Students load 100 mm wafers onto a turning platen in our vacuum coater, and two small clips hold each wafer down. I'd like you to design the clip; at two a machine we need 80 a year.

The platen is 140 mm across. Its wafer pocket is 100.8 mm across and 0.4 mm deep, and a wafer is 0.525 mm thick, so it stands 0.125 mm proud. Each clip turns about an M3 pan-head screw, head 5.6 mm across, 60 mm from the platen's centre. Swung in, it should hold the wafer's edge, cover no more than 7 mm of it, and stay inside the platen's rim. Swung aside, it must leave the pocket free.

It has to slide onto the wafer without catching or chipping the edge, and press with a few newtons. The platen reaches 500 °C, and the clip is coated along with the wafer.

A flat spring does the whole job. It is laser-cut from soft strip of nickel alloy X-750, 0.3 mm thick and 8 mm wide, its tip is turned up over a mandrel, and then it is age-hardened.

The wafer's edge lies 10 mm from the screw, so the free length from the screw's head is 7.2 mm. Lifted by 0.125 mm, the strip presses with 3 × 214,000 × 0.018 × 0.125 / 7.2³ = 3.9 N. Strip of 0.5 mm would press with 18 N. The stress is 3.9 × 7.2 / 0.12 = 234 MPa. That is low for the hardened alloy, which helps because heat relaxes a spring. The heat also decides the alloy. The usual 301 spring strip would press with 3.4 N, but it keeps its spring only to about 300 °C, so on a platen at 500 °C it would soon lose its grip. Age-hardened X-750 serves in springs to about 540 °C.

The flat part reaches 13 mm from the screw and so lies over the outer 3 mm of the wafer. Beyond it the tip rises at 30° for 3 mm. Its end stands about 1.7 mm up and crosses the edge first when the clip is swung in, so it rides on instead of catching.

A 5 mm tail behind the 3.4 mm hole supports the screw's head and stays within the platen's rim.

CAD program (OpenSCAD, mm):

```openscad
// Sample clip: nickel alloy X-750, cut and bent soft, then age-hardened.

$fn = 96;

CLIP_T = 0.3;
CLIP_WIDE = 8;
CLIP_TAIL = 5;
CLIP_REACH = 13;
CLIP_TIP = 3;
CLIP_RISE = 30;
CLIP_BEND = 1.5;
CLEAR_3 = 3.4;
eps = 0.01;

bend = [-CLIP_REACH, CLIP_T + CLIP_BEND];
steps = ceil($fn * CLIP_RISE / 360);

// Point on the bend, a degrees up from its lowest point
function on_bend(r, a) = bend + r * [-sin(a), -cos(a)];

module profile() {
    tip = CLIP_TIP * [-cos(CLIP_RISE), sin(CLIP_RISE)];
    polygon(concat(
        [[CLIP_TAIL, 0], [CLIP_TAIL, CLIP_T]],
        [for (i = [0 : steps]) on_bend(CLIP_BEND, CLIP_RISE * i / steps)],
        [on_bend(CLIP_BEND, CLIP_RISE) + tip,
         on_bend(CLIP_BEND + CLIP_T, CLIP_RISE) + tip],
        [for (i = [steps : -1 : 0]) on_bend(CLIP_BEND + CLIP_T, CLIP_RISE * i / steps)]
    ));
}

module bore(d, z0, z1) {
    translate([0, 0, z0 - eps])
        cylinder(d = d, h = z1 - z0 + 2 * eps);
}

difference() {
    rotate([90, 0, 0])
        linear_extrude(CLIP_WIDE, center = true)
            profile();
    bore(CLEAR_3, 0, CLIP_T);
}
```
